In each arm drive of a toy robot, this part passes torque from a servo-driven acetal disc to the arm and must ride up and slip at no more than 0.12 N m when a child forces the arm; 60,000 are needed a year. From the top of the servo's gear boss, the disc's face is at z 4.8 with two opposite ridges 0.8 mm high, 30 degree flanks and a 0.7 mm crest, reaching 5.7 mm radius, and its stem tapers from 5.6 mm in diameter at that face to 5.4 mm near its end at z 15, where an 11 mm washer holds a spring of 10.6 mm outer diameter that pushes back with about 11.5 N at 8 mm length. The arm's hub surrounds it with a 15 mm bore and two opposite keys, a quarter turn from the seated ridges, 2.3 mm wide, standing in to 6 mm radius from z 5.3 outward.

It has to slide 0.7 mm along the keys under torque without jamming. I mould it in PA6, which runs well on the acetal disc.

A groove 0.8 mm deep across its face fits over the ridges. The floor is 2.1 mm thick, so 1.3 mm remains under the groove. A sleeve 8.9 mm long rides on the stem and keeps the part square. It ends at z 13.8, so 0.5 mm is left to the washer at full lift.

The spring sits at z 7 in a pocket 11.4 mm wide. Two slots of 2.6 mm give the keys 0.15 mm a side. At 0.12 N m each key presses with about 9 N on some 5 mm², or 2 MPa.

The rim is 14.7 mm across in the 15 mm bore. The gate is on a flat in the rim, so its scar cannot rub.

The part in build123d (millimetres):

```python
"""Clutch cam."""

import math
from build123d import *

SIDES = (1, -1)  # the key slots on +y and -y
GATE_SINK = 0.45
CLUTCH_FACE = 4.8
CLUTCH_SEAT = 7
STEM_D = 5.6
STEM_END = 15
SLEEVE_D = 8.2
SLEEVE_END = 13.8
RIDGE_HIGH = 0.8
RIDGE_CREST = 0.7
RIDGE_FLANK = 30
RETAINER_D = 11
DOG_W = 2.4
DOG_R = 6
BOSS_D = 18.5
BOSS_BORE = 15


def slope(degrees):
    return math.tan(math.radians(degrees))


def block(x0, x1, y0, y1, z0, z1):
    return Solid.make_box(abs(x1 - x0), abs(y1 - y0), abs(z1 - z0), Plane((min(x0, x1), min(y0, y1), min(z0, z1))))


def gate_flat(r, foot, lean=-1):
    """Sinks the scar of a gate on +x below the bore that the piece sits in."""
    return block(0, 3, -8, 8, -1, 8).moved(Pos(r - GATE_SINK, 0, foot) * Rot(0, lean, 0))


def lathe(*points):
    """A body of revolution about z from its section (r, z); a list of points among them is a smooth curve."""
    with BuildPart() as turned:
        with BuildSketch(Plane.XZ):
            with BuildLine():
                runs = [p if isinstance(p, list) else [p] for p in points]
                for run, following in zip(runs, [*runs[1:], runs[0]]):
                    if len(run) > 1:
                        ThreePointArc(*run) if len(run) == 3 else Spline(*run)
                    Line(run[-1], following[0])
            make_face()
        revolve(axis=Axis.Z)
    return turned.part


def clutch_ridge(length, high):
    """A ridge with sloping flanks across the clutch's face."""
    with BuildPart() as ridge:
        with BuildSketch(Plane.YZ):
            with Locations((0, CLUTCH_FACE - 0.2)):
                Trapezoid(RIDGE_CREST + 2 * (RIDGE_HIGH + 0.2) / slope(RIDGE_FLANK), high + 0.2, RIDGE_FLANK, align=(Align.CENTER, Align.MIN))
        extrude(amount=length / 2, both=True)
    return ridge.part


def cam_sleeve():
    """Rides on the driver's stem, and tapers with it."""
    bore, face = STEM_D / 2 + 0.1, CLUTCH_FACE + 0.1
    return lathe((bore + 0.3, face), (SLEEVE_D / 2 + 0.1, face), (SLEEVE_D / 2 + 0.1, CLUTCH_SEAT), (SLEEVE_D / 2, SLEEVE_END), (bore - 0.09, SLEEVE_END), (bore, face + 0.3))


def cam_rim(outer_r, top):
    """The floor round the sleeve, and the wall of the spring's pocket."""
    face, pocket = CLUTCH_FACE + 0.1, RETAINER_D / 2 + 0.2
    return lathe((SLEEVE_D / 2, face), (outer_r - 0.1, face), (outer_r, top), (pocket + 0.1, top), (pocket, CLUTCH_SEAT), (SLEEVE_D / 2, CLUTCH_SEAT))


with BuildPart() as cam:
    add([cam_rim(BOSS_BORE / 2 - 0.15, CLUTCH_SEAT + 2), cam_sleeve()])
    add(clutch_ridge(BOSS_D, RIDGE_HIGH + 0.1), mode=Mode.SUBTRACT)
    add([block(-DOG_W / 2 - 0.1, DOG_W / 2 + 0.1, s * (DOG_R - 0.4), s * BOSS_BORE, 0, STEM_END) for s in SIDES], mode=Mode.SUBTRACT)
    add(gate_flat(BOSS_BORE / 2 - 0.25, CLUTCH_FACE, 1), mode=Mode.SUBTRACT)

result = cam.part
```
